Design the red tongue of a toy dinosaur whose mouth opens wide. Small fingers will poke and pull it.

It lies on a flat tray 1.6 mm thick. Distances run forward from the jaw's hinge axis, along the middle line.
- The tray has two 3.3 mm holes, at 36 and 79 mm.
- Two screw heads stand on the tray at 53 and 72 mm. Each is 4.2 mm across and 1.8 mm high, and must be hidden.
- The side teeth leave 33 mm between them at 46 mm, and 32.6 mm at 37 mm. The front teeth begin at 87 mm, and a low rim ends at 28.3 mm.
- The mouth's roof comes down to 11.5 mm above the tray.
- It must be soft, and safe to chew on by the toy standard.
- Yearly quantity: 100,000.

Soft red PVC suits a piece that is poked, pulled and chewed, if its plasticiser is free of phthalates: a toy may hold no more than 0.1% of the barred ones. It is injection moulded, with the parting at its flat underside.

The tongue is 56 mm long and 32.7 mm wide, at 38 mm from the hinge axis. As drawn it touches the side teeth there, which leave only 32.6 mm. Before it is made, it must lose 0.5 mm from each side between 33 and 48 mm. Its top is 4.6 mm high at most, far below the roof of the mouth. A groove 1.3 mm deep runs down the middle.

The underside is hollowed 2.1 mm deep. That clears the 1.8 mm screw heads and leaves 1.2 mm of material under the groove. A rim 2.2 mm wide rests on the tray and hides the screws.

Two pegs, about 2.9 mm across, drop into the 3.3 mm holes and leave room for glue. They reach 2.8 mm down, past the 1.6 mm tray, and have tapered ends that find the holes.

The pegs alone can't be trusted with a pull of 90 N, as in EN 71-1. It puts 6.8 N/mm² on their 13.2 mm², and soft PVC then stretches, thins and leaves the glue. So the rim is glued to the tray too: its 300 mm² or so bring the stress down to 0.3 N/mm². Glued samples must still pass the pull test.

The part in CadQuery (millimetres):

```python
"""Tongue. x runs rearward from the jaw's hinge axis, so places forward of it are negative; z runs up from the top of the tray."""

from math import atan2, cos, dist, exp, hypot, inf, pi, radians, sin, tan
import cadquery as cq

DRAFT = 0.6  # degrees, on the pegs
LEAN = 0.06  # a skin leans in from its parting line by this share of its shoulder
TONGUE = [(-28.5, 0, 5), (-29, 10, 4), (-33, 15, 4), (-48, 15.3, 5), (-64, 14.3, 5), (-76, 11, 5), (-83, 5.5, 4), (-84.5, 0, 4)]
TONGUE_PEGS = (-79, -36)


def glide(rows, knots, at):
    """The row at a place between the knots, on a smooth curve through all rows."""
    k = min(max(sum(knot <= at for knot in knots) - 1, 0), len(knots) - 2)
    step = knots[k + 1] - knots[k]
    t = min(max((at - knots[k]) / step, 0), 1)

    def slope(i, column):
        sides = [(knots[j + 1] - knots[j], rows[j + 1][column] - rows[j][column]) for j in (i - 1, i) if 0 <= j < len(rows) - 1]
        return sum(rise / run ** 2 for run, rise in sides) / sum(1 / run for run, _ in sides)

    return [(1 + 2 * t) * (1 - t) ** 2 * a + t * t * (3 - 2 * t) * b + step * t * (1 - t) * ((1 - t) * slope(k, c) - t * slope(k + 1, c))
            for c, (a, b) in enumerate(zip(rows[k], rows[k + 1]))]


def table(rows, x):
    """The second column of a table at x in its first."""
    return glide(rows, [r[0] for r in rows], x)[1]


def even(rows, count, closed=False, columns=2):
    """So many rows at even steps along the curve through the given ones."""
    rows = [rows[-1], *rows, *rows[:2]] if closed else rows
    knots = [0]
    for a, b in zip(rows, rows[1:]):
        knots.append(knots[-1] + dist(a[:columns], b[:columns]))
    first, last = (knots[1], knots[-2]) if closed else (0, knots[-1])
    return [glide(rows, knots, first + (last - first) * k / (count - (not closed))) for k in range(count)]


def nearest(line, x, y):
    """Distance from a point to a run of rows, in units of their third column if they have one."""
    best = inf
    for a, b in zip(line, line[1:]):
        dx, dy = b[0] - a[0], b[1] - a[1]
        t = min(max(((x - a[0]) * dx + (y - a[1]) * dy) / (dx * dx + dy * dy), 0), 1)
        best = min(best, hypot(x - a[0] - t * dx, y - a[1] - t * dy) / (a[2] + t * (b[2] - a[2]) if len(a) > 2 else 1))
    return best


def shoulder(t, fullness):
    """How far a skin has risen from its parting line at t, the share of its shoulder's width."""
    t = min(t, 1)
    low, high = 0.0, 1.0
    for _ in range(24):
        rise = (low + high) / 2
        low, high = (rise, high) if LEAN * rise + (1 - LEAN) * (1 - (1 - rise ** fullness) ** (1 / fullness)) < t else (low, rise)
    return rise


def toward(outline, centre, inner):
    """For each point of an outline, where its spoke to the centre crosses an inner loop."""
    bearings = sorted((atan2(y - centre[1], x - centre[0]), dist((x, y), centre)) for x, y in even(inner, 90, True))
    bearings = [(a + turn, r) for turn in (-2 * pi, 0, 2 * pi) for a, r in bearings]
    turns = [atan2(p[1] - centre[1], p[0] - centre[0]) for p in outline]
    return [(centre[0] + table(bearings, a) * cos(a), centre[1] + table(bearings, a) * sin(a)) for a in turns]


def between(outer, inner, share):
    return [(a[0] + (b[0] - a[0]) * share, a[1] + (b[1] - a[1]) * share) for a, b in zip(outer, inner)]


def inset(outline, by):
    """An anticlockwise loop of close points, moved inward."""
    ways = [cq.Vector(a[1] - b[1], b[0] - a[0], 0).normalized() for a, b in zip([outline[-1], *outline], [*outline[1:], outline[0]])]
    return [(p[0] + by * n.x, p[1] + by * n.y) for p, n in zip(outline, ways)]


def hoop(ring):
    return cq.Wire.assembleEdges([cq.Edge.makeSpline(ring, periodic=True, parameters=list(range(len(ring) + 1)))])


def dome(rings, ruled=False):
    """A solid lofted through closed rings, of which the first and the last are flat."""
    return cq.Solid.makeLoft([hoop(ring) for ring in rings], ruled)


def level(outline, z):
    return [cq.Vector(p[0], p[1], z) for p in outline]


def peg(x, d):
    """Round, d across where its tip begins, and wider upward by the draft."""
    profile = [
        (0, -2.8),
        (d / 2 - 0.6 * tan(radians(25)), -2.8),
        (d / 2, -2.2),
        (d / 2 + 4.4 * tan(radians(DRAFT)), 2.2),
        (0, 2.2),
    ]
    return cq.Workplane("XZ", origin=(x, 0, 0)).polyline(profile).close().revolve(360, (0, 0), (0, 1))


def oval(length, width, count=24):
    return [(length / 2 * cos(2 * pi * k / count), width / 2 * sin(2 * pi * k / count)) for k in range(count)]


def both_sides(half):
    """An outline from one half of it, which starts and ends on the X axis."""
    return [*half, *[(p[0], -p[1], *p[2:]) for p in half[-2:0:-1]]]


def closed(outline):
    rim = even(outline, 120, True)
    return [*rim, rim[0]]


def tapered(outline, z0, z1, grow):
    """A closed smooth outline at z0 that has grown by so much at z1."""
    return dome([level(outline, z0), level(inset(outline, -grow), z1)], True)


rim, outline = closed(both_sides(TONGUE)), even(both_sides(TONGUE), 44, True)
centre = (-56, 0)
crown = toward(outline, centre, [(centre[0] + x, y) for x, y in oval(2, 0.6)])
top = lambda y: 4.6 - 1.3 * exp(-(y / 3) ** 2)  # the groove down its middle
rings = [[cq.Vector(x, y, top(y) * shoulder(nearest(rim, x, y), 2)) for x, y in between(outline, crown, 1 - cos(k * pi / 24))] for k in range(1, 12)]
body = dome([level(outline, 0), *rings, level(crown, top(0))])
hollow = tapered(inset(even(both_sides(TONGUE), 30, True), 2.2), 0, 2.1, -1)  # over the heads of two screws

tongue = cq.Workplane(obj=body).cut(cq.Workplane(obj=hollow))
for x in TONGUE_PEGS:
    tongue = tongue.union(peg(x, 2.85))

result = tongue
```
